- Joins an upright motor plate to the flat top of a gripper. Datum: the gripper plate's upper face, midway between its two holes.
- Below: a 15 mm aluminium plate with 9 mm holes, 112 mm apart, screwed from underneath.
- In front: the upright plate, 15 mm thick, with two open slots 84 mm apart for M8 screws at 20 mm height. It slides there to tension a belt.
- Behind the upright plate the motor's body can come down to 35 mm height.
- The belt pulls with up to 2 kN, 45 mm in front of the joint: 1.8 kN down and 0.9 kN sideways.
- Yearly need: 400.

Two plates have to meet at a right angle with threads in both directions. A bent bracket would spring under the belt's pull, so I use a solid block: 30 mm square 6061 bar, sawn to 140 mm, with four M8 threads and no milling.

Its 30 mm height stays 5 mm under the motor at its lowest setting. The belt tries to tip it over its front edge, which puts 1.8 kN × 45 / 15 = 5.4 kN on the two lower screws together. Each grips 15 mm of thread, nearly two diameters, which is ample for that load in aluminium. The upright threads stand 112 mm apart and the front ones 84, so the two directions pass each other with about 6 mm of metal between them.

CAD program (OpenSCAD, mm):

```openscad
// Stand foot.

$fn = 96;

PITCH = 1.25;  // M8
STAND_SLOTS = 84;
STAND_FOOT = [140, 30, 30];
STAND_SCREWS = 112;
STAND_SCREW_Z = 20;

module pair(dx) {
    for (x = [-dx / 2, dx / 2])
        translate([x, 0, 0]) children();
}

// The metal that one tapped hole takes away, down from z = 0.
module tapped(d, depth) {
    r = d / 2;
    core = (d - PITCH) / 2;
    deep = depth + 3 * PITCH;
    rotate_extrude()
        polygon([
            [0, -deep - core * tan(20)],
            [core, -deep],
            [core, -depth],
            [r, -depth],
            [r, 3],
            [0, 3]
        ]);
}

difference() {
    translate([-STAND_FOOT[0] / 2, -STAND_FOOT[1] / 2, 0])
        cube(STAND_FOOT);

    // foot threads
    pair(STAND_SCREWS)
        rotate([180, 0, 0])
            tapped(8, 20);

    // stand threads
    translate([0, -STAND_FOOT[1] / 2, STAND_SCREW_Z])
        pair(STAND_SLOTS)
            rotate([90, 0, 0])
                tapped(8, 20);
}
```
